- Closes a hand opening in the flank of a robot's hollow cast forearm and carries a cable clamp on its inside.
- Opening: 120 x 64, with rounded corners. Its centre is the datum.
- Round it is a flat machined pad, 170 x 96, with four M5 threads at ±73 along and ±36 across.
- The clamp is a 30 x 56 block with two M5 threads 46 apart, across the arm. Its middle sits 30 to one side of the datum, and it must go in through the opening with the hatch.
- The lines pull with about 100 N, 50 from the hatch.
- Fitters handle it by hand, in dusty halls.
- Three per robot, 450 a year.

The lines put 100 N × 50 mm = 5 N m into the plate. Across 96 mm of 3.04 sheet, less two screw holes, that is under 40 MPa, so plain S235 is ample. A thinner sheet would carry the load too, but would flex more under the clamp.

The hatch is a flat laser-cut blank, with no bends and no tooling. Tumbling takes the sharp edges off for the fitters' hands, and paint keeps rust away.

It covers the whole pad, 170 x 96 with 10 mm corners, and so laps the opening by 25 at the ends and 16 at the sides. Four 5.5 holes match the pad's threads. Two more, 30 off centre and 46 apart, hold the clamp from outside. The lines can thus be clamped first, with the hatch still in the hand, and the hatch closed afterwards.

CAD program (CadQuery, mm):

```python
"""Hatch."""

import cadquery as cq

SADDLE = (30, 56, 76)
SADDLE_GAP = (36, 70)
HATCH = (170, 96)
HATCH_SHEET = 3.04
HATCH_SCREWS = [(x, y) for x in (-73, 73) for y in (-36, 36)]
HATCH_CLAMP_SCREWS = [(-30, way * (SADDLE[1] + SADDLE_GAP[0]) / 4) for way in (-1, 1)]

hatch = (
    cq.Workplane("XY")
    .box(*HATCH, HATCH_SHEET, centered=(True, True, False))
    .edges("|Z")
    .fillet(10)
    .faces(">Z")
    .workplane(origin=(0, 0, 0))
    .pushPoints(HATCH_SCREWS + HATCH_CLAMP_SCREWS)
    .hole(5.5)
)

result = hatch
```
